The back wall of a small chain guard that rides on a feeder's swinging roller arm. Datum: the pivot axis, with x towards the roller axis at 52.4 mm.

- Lies on the arm's flat face, which has M4 threads at x = 28, 8 mm to each side.
- The chain's pins pass 3.75 mm in front of that face.
- A 36 mm sleeve comes through at the pivot, and 21 mm rings round the roller's spindle.
- The chain's plates run 24 mm to each side of the centre line. A worn run may bow out by 9 mm more.
- Round the pivot, one arm swings in a pocket of 29.5 mm radius.
- A plastic cover with a 2 mm wall closes the front and is held by M3 screws.
- Arms point left or right; one piece should serve both.
- 3,600 a year; only light knocks.

Only 3.75 mm lies between arm and chain pins. A 2 mm sheet leaves 1.75 mm clear and still gives an M3 screw four turns of thread. With only light knocks to bear, DC01 is enough.

The outline follows the room. Round the pivot its radius is 27.5 mm, 2 mm inside the pocket. Along the runs it widens to 35 mm each side: 24 for the chain, 9 for the bow and 2 for the cover's wall.

Two ears at x = 40 carry the M3 threads 39 mm from the centre line, outside the cover's wall. The openings are 37.5 mm round the sleeve and 23 mm round the rings. Two 4.2 mm holes take the screws into the arm.

Everything is symmetrical about the centre line, so the same plate fits arms that point either way. Laser cutting gives the outline without a tool; only the two M3 holes are drilled and tapped.

CAD program (CadQuery, mm):

```python
"""Chain plate."""

import math
import cadquery as cq

CHAIN = 9.525
SWING_L = 5.5 * CHAIN
GUARD_R = (27.5, 35)
GUARD_KNEE = 28
GUARD_T = 2
GUARD_BACK = (37.5, 23)
GUARD_SCREWS = [(28, i * 8) for i in (-1, 1)]
GUARD_EARS = [(40, i * 39) for i in (-1, 1)]


def polar(r, angle):
    return (r * math.cos(math.radians(angle)), r * math.sin(math.radians(angle)))


def guard_plan():
    """The chain case's outline: close round the pivot, wide along the runs."""
    r0, r1 = GUARD_R
    a = math.degrees(math.acos((r0 - r1) / GUARD_KNEE))
    knee = [(GUARD_KNEE + x, y) for x, y in (polar(r1, b) for b in (a, (a + 90) / 2, 90))]
    low = [(x, -y) for x, y in knee]
    return (
        cq.Workplane("XY")
        .moveTo(*polar(r0, a))
        .threePointArc((-r0, 0), polar(r0, -a))
        .lineTo(*low[0])
        .threePointArc(low[1], low[2])
        .lineTo(SWING_L, -r1)
        .threePointArc((SWING_L + r1, 0), (SWING_L, r1))
        .lineTo(*knee[2])
        .threePointArc(knee[1], knee[0])
        .close()
    )


def guard_ears():
    return (
        cq.Workplane("XY")
        .center(GUARD_EARS[0][0], 0)
        .slot2D(math.dist(*GUARD_EARS) + 10, 10, 90)
    )


plate = guard_plan().extrude(GUARD_T).union(guard_ears().extrude(GUARD_T))
plate = plate.faces(">Z").workplane(origin=(0, 0, GUARD_T))
for x, d in zip((0, SWING_L), GUARD_BACK):
    plate = plate.pushPoints([(x, 0)]).hole(d)
plate = plate.pushPoints(GUARD_SCREWS).hole(4.2)
plate = plate.pushPoints(GUARD_EARS).hole(3)

result = plate
```
